The back of a demonstration hand must sense where it is touched or stretched, using no more than nine wires. The sensor is laminated between two clear silicone sheets, each 0.5 mm thick, that drape over the hand in soft folds. With X toward the fingers and Y toward the thumb, measured in the flat from a point over the forearm's axis, 0.8 mm behind the wrist edge, the sheets reach from X 0.5 to 77 and from Y −44 to 56, tapering toward wrist and knuckles. Wires 0.2 mm thick come up through a 3 mm hole at (8, 0) and can run under the sensor. Humidity discs lie on top of it, and a heater beneath holds it at 37 °C. One hand takes one, so five are made a year.

Nine wires suggest one common and eight zones, so the layout is a comb. A bus 0.6 mm wide runs 70 mm down the middle, and 27 rows leave it on each side for the edge. Each side is read in four groups of up to seven rows, joined by a wire at their outer ends. The common wire is bonded all along the bus, whose 70 mm of carbon-filled silicone would otherwise resist more than any group and mix the zones' readings. One long serpentine would need fewer wires, but a single tear would silence it all; here a tear in a row costs that row alone.

Carbon-filled silicone changes resistance with touch and stretch, and drapes with the sheets. The track is 0.45 mm wide and 0.3 mm thick.

The rows are chains of horseshoes at 1.3 mm steps, so they can open where the sheet stretches over a fold. At 2.6 mm from row to row, each crest points between two crests of the next row, and about 0.8 mm stays clear between the tracks.

Each row ends short of the sheets' edge, which leaves clear silicone to seal the two together. The comb is laser-cut flat on a carrier, with no tool, and draped with the sheets.

The part in FreeCAD (millimetres):

```python
"""Hand mesh. A comb: each row is read between the bus and its end at the hem.

Drawn as it lies on the hand. The origin is on the forearm's axis, 16.4 under that of the flat, which rises 3 degrees toward fingers and thumb.
"""

import math
import FreeCAD as App
import Part
from FreeCAD import Vector

SKIN_T, MESH_T, TRACK_W = 0.5, 0.3, 0.45
WAVE, WAVE_LEAN, ROW_PITCH = 1.3, 15, 2.6  # a mesh's horseshoes: their step along a row, and degrees past a half turn at each end; from row to row
MESH_WAVES = 6
DRAPE = App.Placement(Vector(0, 0, 16.4), App.Rotation(Vector(0, 1, 0), -3) * App.Rotation(Vector(1, 0, 0), 3))
FOLDS = {-1: [(2, 11.5, 11, 14), (2.5, 9.5, 30.5, 8), (3, -1.5, 24, 8)], 1: [(3, 13.5, 36.5, 8), (6, 0, -14, 12), (-4, 22, 35, 8)]}
MESH_PLAN = [(3, 11), (12, 18), (20, 31), (28, 39), (37, 53), (54, 39), (70, 25), (71, 6), (67, -10), (63, -24), (59, -33), (34, -24), (3, -15)]
BOND = 0.18  # of adhesive under the mesh, in which wire and cores lie; mesh and discs are laminated in under a second sheet
MESH_LIFT = SKIN_T + BOND
BUS_W = 0.6


def polar(r, degrees):
    return r * math.cos(math.radians(degrees)), r * math.sin(math.radians(degrees))


class Arc:
    def __init__(self, start, heading, length, turn):
        self.start = start
        self.heading = heading
        self.length = length
        self.turn = turn


def along(arc, share, aside=0):
    """The point at this share of an arc, and this far to its left."""
    turn = arc.turn * share
    chord = arc.length * share * (math.sin(math.radians(turn / 2)) / math.radians(turn / 2) if turn else 1)
    return [sum(v) for v in zip(arc.start, polar(chord, arc.heading + turn / 2), polar(aside, arc.heading + turn + 90))]


def tangent_arcs(nodes, heading):
    """A smooth line in the flat, with one arc or straight from each node to the next."""
    arcs = []
    for a, b in zip(nodes, nodes[1:]):
        half = round((math.degrees(math.atan2(b[1] - a[1], b[0] - a[0])) - heading + 180) % 360 - 180, 6)
        arcs.append(Arc(a, heading, math.dist(a, b) * (math.radians(half) / math.sin(math.radians(half)) if half else 1), 2 * half))
        heading += 2 * half
    return arcs


def spline(points, parameters):
    curve = Part.BSplineCurve()
    curve.interpolate(Points=points, Parameters=parameters)
    return curve


def track(arcs, lay):
    """A track of film along these arcs; lay(x, y, height) drapes the flat."""
    corners, faces, ends = [(TRACK_W / 2, 0), (TRACK_W / 2, MESH_T), (-TRACK_W / 2, MESH_T), (-TRACK_W / 2, 0)], [], []
    for k in range(0, len(arcs), MESH_WAVES):
        run = arcs[k:k + MESH_WAVES]
        spots = [(run[0], 0), *((arc, j / n) for arc in run for n in [max(5, round(arc.length / 0.7))] for j in range(1, n + 1))]
        steps = [float(sum(arc.length for arc in run[:run.index(on)]) + on.length * share) for on, share in spots]
        rails = [spline([lay(*along(*spot, aside), high) for spot in spots], steps) for aside, high in corners]
        faces += [a.makeRuledSurface(b).toShape() for a, b in zip(rails, [*rails[1:], rails[0]])]
        ends += [[rail.StartPoint for rail in rails], [rail.EndPoint for rail in rails]]
    faces += [Part.LineSegment(a, b).makeRuledSurface(Part.LineSegment(d, c)).toShape() for a, b, c, d in (ends[0], ends[-1])]
    shell = Part.Compound(faces)
    shell.sewShape()
    return Part.Solid(shell)


def spun(x, y, degrees):
    c, s = polar(1, degrees)
    return x * c - y * s, x * s + y * c


def allowance(fold, middle):
    """The flat that a fold takes up, in a film whose middle lies this far over the sheet's underside."""
    return math.radians(fold[2]) * (math.copysign(fold[3], fold[2]) + middle)


def folded(x, y, z, folds, middle):
    if not folds:
        return x, y, z
    (width, fan, angle, radius), bend = folds[0], allowance(folds[0], middle)
    u, v = spun(x, y - width, -fan)
    if v <= 0:
        return x, y, z
    r, share = math.copysign(radius, angle), min(v / bend, 1)
    u, v, z = folded(u, v - bend, z, folds[1:], middle) if v > bend else (u, 0, z)
    v, z = spun(v, z + r, -angle * share)
    x, y = spun(u, v, fan)
    return x, y + width, z - r


def on_hand(x, y, lift=0, middle=SKIN_T / 2):
    """A point of the flat, this far over the underside of the hand's sheet."""
    side = 1 if y > 0 else -1
    x, y, z = folded(x, side * y, lift, FOLDS[side], middle)
    return DRAPE.multVec(Vector(x, side * y, z))


def on_mesh(x, y, high=0):
    return on_hand(x, y, MESH_LIFT + high, MESH_LIFT + MESH_T / 2)


def plan_span(x):
    """How far the hand's mesh may reach to each side at this X."""
    edges = zip(MESH_PLAN, [*MESH_PLAN[1:], MESH_PLAN[0]])
    ys = [a[1] + (b[1] - a[1]) * (x - a[0]) / (b[0] - a[0]) for a, b in edges if min(a[0], b[0]) <= x < max(a[0], b[0])]
    return min(ys), max(ys)


MESH_X = min(x for x, _ in MESH_PLAN), max(x for x, _ in MESH_PLAN)
HAND_ROWS = [MESH_X[0] + k * ROW_PITCH for k in range(math.ceil((MESH_X[1] - MESH_X[0]) / ROW_PITCH))]
CREST = WAVE / 2 * math.tan(math.radians(45 + WAVE_LEAN / 2))  # of a horseshoe, from its row's line
BUS_X = HAND_ROWS[0] - CREST - TRACK_W / 2, HAND_ROWS[-1] + CREST + TRACK_W


def hand_row(x, side):
    """A row of the hand's mesh, from the crest of a horseshoe at the bus out to the hem."""
    waves = int(abs(plan_span(x)[side > 0]) / WAVE)
    return tangent_arcs([(x + CREST, side * BUS_W / 2), *[(x, side * (BUS_W + WAVE) / 2 + side * k * WAVE) for k in range(waves)]], side * 90)


bus = Part.makeBox(BUS_X[1] - BUS_X[0], BUS_W, MESH_T, Vector(BUS_X[0], -BUS_W / 2, MESH_LIFT))
bus = bus.transformed(DRAPE.toMatrix())

result = bus.fuse([track(hand_row(x, side), on_mesh) for x in HAND_ROWS for side in (1, -1)])
Part.show(result)
```
